Between the motor and the main brush of a robot vacuum cleaner there is one intermediate shaft. It takes power from a pinion and passes it to a toothed belt. Heights start at the seat in the gearbox floor.

- Fixed steel pin, 2 mm across, held at both ends.
- Brass pinion: module 0.6, 10 teeth, profile shift +0.35, from -0.1 to 3.7 mm, 15.6 mm from the pin. It turns at 10,000 rpm and gives up to 0.021 N m.
- Belt: 2 mm pitch GT2, 6 mm wide, from 4.2 to 10.2 mm.
- This shaft should turn at about 2,400 rpm. The belt's length suits 12 teeth here.
- Cover at 11.1 mm; side wall 13.6 mm from the pin.
- It must be quiet, with grease at assembly only. 20,000 a year.

Wheel and belt pulley are moulded as one piece of acetal, so nothing can slip between them. Acetal runs well on a steel pin and against brass.

The speeds ask for 4.2:1, so the wheel has 42 teeth. With module 0.6 that gives exactly the 15.6 mm centre distance, using a shift of -0.35 against the pinion's +0.35. It is 25.9 mm across the tips and clears the side wall by 0.6 mm.

Its face is 3.2 mm wide and lies wholly within the pinion's. The tooth force is 0.021 / 0.003 = 7 N, or about 12 MPa at the root with a form factor of 0.3, low for acetal.

The 12-tooth pulley is 7.6 mm long and 7.1 mm across. The wheel's face guides the belt on one side. A 1.2 mm dish under the wheel evens out its thickness. The bore is 2.08 mm, and the whole gear has 0.3 mm of end play.

The part in build123d (millimetres):

```python
"""Counter gear. Its z = 0 lies 2.4 mm below the seat from which the brief's heights start."""

import math
from build123d import *

DRAFT = 0.6
FINE = 0.6
SHIFT = 0.35
BACKLASH = 0.05
CLUSTER = 42
BELT_PITCH = 2
SMALL_PULLEY = 12
BELT_LAND = 0.254


def polar(r, angle, about=(0, 0)):
    return about[0] + r * math.cos(math.radians(angle)), about[1] + r * math.sin(math.radians(angle))


def outline(*corners):
    """A face through corners (x, y); a third number rounds that corner."""
    face = Face(Wire.make_polygon([(c[0], c[1], 0) for c in corners]))
    for x, y, radius in (c for c in corners if len(c) > 2 and c[2]):
        face = face.fillet_2d(radius, [min(face.vertices(), key=lambda v: math.dist((v.X, v.Y), (x, y)))])
    return face if face.normal_at().Z > 0 else -face


def pad(face, z0, z1, draft=DRAFT):
    """The face at z0, extruded to z1 and narrowing on the way (widening, if draft is negative)."""
    solid = Solid.extrude(Pos(0, 0, z0) * face.faces()[0], (0, 0, z1 - z0))
    if not draft:
        return solid
    return solid.draft([f for f in solid.faces() if abs(f.normal_at().Z) < 0.5], Plane((0, 0, z0), z_dir=(0, 0, z1 - z0)), draft)


def rod(at, d, z0, z1, draft=0):
    """A round pin or hole that is d across at z1, and wider by its draft at z0."""
    plane, length = Plane((*at, z0), z_dir=(0, 0, z1 - z0)), abs(z1 - z0)
    if draft:
        return Solid.make_cone(d / 2 + length * math.tan(math.radians(draft)), d / 2, length, plane)
    return Solid.make_cylinder(d / 2, length, plane)


def turned(*profile, arc=(0, 360)):
    """The profile (r, z), revolved about z."""
    return Solid.revolve(Rot(0, 0, arc[0]) * (Plane.XZ * outline(*profile)), arc[1] - arc[0], Axis.Z)


def cut(*shapes):
    add(list(shapes), mode=Mode.SUBTRACT)


def teeth(module, count, shift, turn):
    """An involute gear, 20 degrees; turn is the place of its first tooth, in pitches from +x."""
    pitch_r, pressure = module * count / 2, math.radians(20)
    base, root, tip = pitch_r * math.cos(pressure), pitch_r + module * (shift - 1.25), pitch_r + module * (shift + 0.9)
    thick = module * (math.pi / 2 + 2 * shift * math.tan(pressure)) - BACKLASH

    def half(r):
        roll = math.acos(min(base / r, 1))
        return math.degrees(thick / (2 * pitch_r) + math.tan(pressure) - pressure - math.tan(roll) + roll)

    start, edges = max(base, root), []
    flank = (start, 0.55 * start + 0.45 * tip, tip)
    for k in range(count):
        a = 360 * (k + turn) / count
        for way in (-1, 1):
            edges.append(Edge.make_three_point_arc(*[polar(r, a + way * half(r)) for r in flank]))
            if root < base:
                edges.append(Edge.make_line(polar(root, a + way * half(root)), polar(base, a + way * half(root))))
        edges.append(Edge.make_line(polar(tip, a - half(tip)), polar(tip, a + half(tip))))
        edges.append(Edge.make_line(polar(root, a + half(root)), polar(root, a + 360 / count - half(root))))
    return Face(Wire(edges))


def pulley_r(count):
    return count * BELT_PITCH / (2 * math.pi)


def pulley_face(count):
    """A GT2 pulley with a groove at +x."""
    r, edges = pulley_r(count) - BELT_LAND, []
    half = math.degrees(0.72 / r)
    for a in (360 * k / count for k in range(count)):
        edges.append(Edge.make_three_point_arc(polar(r, a - half), polar(r - 0.76, a), polar(r, a + half)))
        edges.append(Edge.make_three_point_arc(polar(r, a + half), polar(r, a + 180 / count), polar(r, a + 360 / count - half)))
    return Face(Wire(edges))


z0 = 2.5
z1 = 5.7
z2 = 13.3
small = pulley_face(SMALL_PULLEY)

with BuildPart() as gear:
    add([pad(teeth(FINE, CLUSTER, -SHIFT, 0.5), z0, z1, 0), pad(small, z1, z2, 0)])
    cut(turned((3, z0), (10, z0), (9.8, z0 + 1.2), (3.2, z0 + 1.2)), rod((0, 0), 2.08, z0, z2))

result = gear.part
```
